A removable cover under an outdoor robot's hull must stay tight against rain, puddles and mud, and be opened many times for repairs. The seal lies between the flat cover, 350 × 272 mm with 12 mm corners, and a flat floor with a central opening of 294 × 216 mm with 10 mm corners. From the common centre, ten M6 screws pass at x ±54 and ±162 with y ±123, and at x ±162 with y 0. Round each screw a steel washer of 12 mm diameter holds the two faces 1.6 mm apart. Temperatures run from -30 to 40 °C, and the yearly need is 30.

Thin sheet bows between widely spaced screws, so the seal must be soft and follow uneven faces. Closed-cell EPDM foam does that, doesn't soak up water and stands the weather.

It is cut 2.4 mm thick. The washers stop the cover at 1.6 mm, which squeezes the foam by a third however hard the screws are tightened.

The outline follows the cover and the opening, which gives a band 28 mm wide. The screw holes are 11.6 mm, slightly smaller than the washers, so the foam grips them and none falls out when the cover is lowered. At least 7 mm of foam remains between a hole and the outer edge.

At 30 a year a laser cuts it straight from sheet, with no die to pay for.

The part in build123d (millimetres):

```python
"""Belly gasket."""

import math
from types import SimpleNamespace as Sizes
from build123d import *

FOAM = Sizes(thick=2.4, gap=1.6, holes={4: 7.7, 6: 11.6})
BELLY = Sizes(opening=(294, 216), cover=(350, 272), screws=[(x, y) for x in (-162, -54, 54, 162) for y in (-123, 123)] + [(-162, 0), (162, 0)])
UP = (0, 0, 1)
RIGHT = (1, 0, 0)
BACK = (0, 1, 0)
CUT = Mode.SUBTRACT
FROM_BELOW = (Align.CENTER, Align.CENTER, Align.MIN)


def at_z(spots, z):
    return [(x, y, z) for x, y in spots]


def oblong(u0, u1, v0, v1, r=0):
    return [(u0, v0, r), (u1, v0, r), (u1, v1, r), (u0, v1, r)]


def centred(wide, long, r=0):
    return oblong(-wide / 2, wide / 2, -long / 2, long / 2, r)


def outline(corners, plane=Plane.XY):
    """A sketch through corners (u, v) or (u, v, radius)."""
    points, turns = [Vector(*c[:2]) for c in corners], []
    for k, (corner, p) in enumerate(zip(corners, points)):
        a, b = (points[k - 1] - p).normalized(), (points[(k + 1) % len(points)] - p).normalized()
        r, half = corner[2] if len(corner) > 2 else 0, math.radians(a.get_angle(b)) / 2
        turns.append([p + a * (r / math.tan(half)), p + (a + b).normalized() * (r / math.sin(half) - r), p + b * (r / math.tan(half))] if r else [p])
    with BuildSketch(plane) as sketch:
        with BuildLine():
            for turn, after in zip(turns, turns[1:] + turns[:1]):
                if len(turn) == 3:
                    ThreePointArc(*turn)
                if (turn[-1] - after[0]).length > 1e-6:
                    Line(turn[-1], after[0])
        make_face()
    return sketch.sketch


def slab(corners, low, high, along="z", mode=Mode.ADD):
    """Extrudes an outline from low to high: corners are (x, y) along z, (y, z) along x, and (x, z) along y."""
    plane, way = {"z": (Plane.XY, UP), "x": (Plane.YZ, RIGHT), "y": (Plane.XZ, BACK)}[along]
    extrude(outline(corners, Plane(Vector(way) * low, plane.x_dir, plane.z_dir)), high - low, way, mode=mode)


def disc(d, low, high, spots=((0, 0),), mode=Mode.ADD):
    with Locations(*at_z(spots, low)):
        Cylinder(d / 2, high - low, align=FROM_BELOW, mode=mode)


with BuildPart() as part:
    slab(centred(*BELLY.cover, 12), 0, FOAM.thick)
    slab(centred(*BELLY.opening, 10), 0, FOAM.thick, mode=CUT)
    disc(FOAM.holes[6], 0, FOAM.thick, BELLY.screws, CUT)

result = part.part
```
